A robot's front bumper slides back 28 mm when it hits something. Springs work over the whole stroke; I want a soft block on each side that comes in only near the end, at about 22 mm, and pushes back with no more than 100 N.

Each block lives in a pocket in a fixed arm. From the arm's front end the pocket is 40 mm deep. Its mouth is 9.6 × 21.6 mm, narrowing to 8.8 × 20.8 at 32 mm; the last 6 mm are only about 7.5 × 19.5, to grip the block. At rest the bumper's inner face stands 30 mm ahead of the arm's end. No screws or glue, please. It gets wet, dusty and cold. 1,000 pieces a year.

Contact at 22 mm of a 30 mm gap means the block stands 8 mm out of its pocket. With 40 mm inside, it is 48 mm long. Its last 6 mm are 8 × 20 mm in section, about a quarter of a millimetre a side larger than the pocket's root, so it holds by its own grip. The 42 mm ahead of them are 8 × 14 mm.

The 6 mm in the pocket's root are held on all sides and can't yield, so the last 6 mm of stroke shorten the other 42 mm by a seventh, to 0.857 of their length. In EPDM of 60 Shore A, with a modulus near 3.6 MPa and a shear modulus of a third of that, the force is 1.2 × 112 × (1 / 0.857² − 0.857) = 68 N with free sides. A short pad at the arm's end would be squeezed much harder over the same 6 mm; the length keeps the strain low.

Under load the 8 mm side swells to about 8.6, which the pocket allows. The 14 mm side swells to 15.1, clear of the pocket's walls, so the force stays near 68 N, within the 100 N limit. A plain block, 20 mm wide over its whole length, would give 97 N with free sides; but it would swell to 21.6 mm and touch over nearly all of the pocket's depth, which would lift the force to roughly 110 N, a tenth over the limit. The stepped outline can be die-cut from 8 mm sheet, and EPDM stands the weather.

CAD program (CadQuery, mm):

```python
"""Bumper buffer. x runs to the rear along the arm, whose front end lies at x = -514; z is the block's 8 mm thickness."""

import cadquery as cq

BUFFER_X0, BUFFER_X1, BUFFER_SIZE = -522, -474, (8, 20)  # a rubber block in each arm takes the last 6 mm of the stroke
BUFFER_GRIP_X, BUFFER_NECK_W = BUFFER_X1 - 6, 14  # the pocket grips the block behind this; ahead of it a narrower neck swells clear of the walls

# 60 Shore A
result = (
    cq.Workplane("XY")
    .polyline([
        (BUFFER_X0, -BUFFER_NECK_W / 2),
        (BUFFER_GRIP_X, -BUFFER_NECK_W / 2),
        (BUFFER_GRIP_X, -BUFFER_SIZE[1] / 2),
        (BUFFER_X1, -BUFFER_SIZE[1] / 2),
        (BUFFER_X1, BUFFER_SIZE[1] / 2),
        (BUFFER_GRIP_X, BUFFER_SIZE[1] / 2),
        (BUFFER_GRIP_X, BUFFER_NECK_W / 2),
        (BUFFER_X0, BUFFER_NECK_W / 2),
    ])
    .close()
    .extrude(BUFFER_SIZE[0])
    .edges("|Z")
    .fillet(1)
)
```
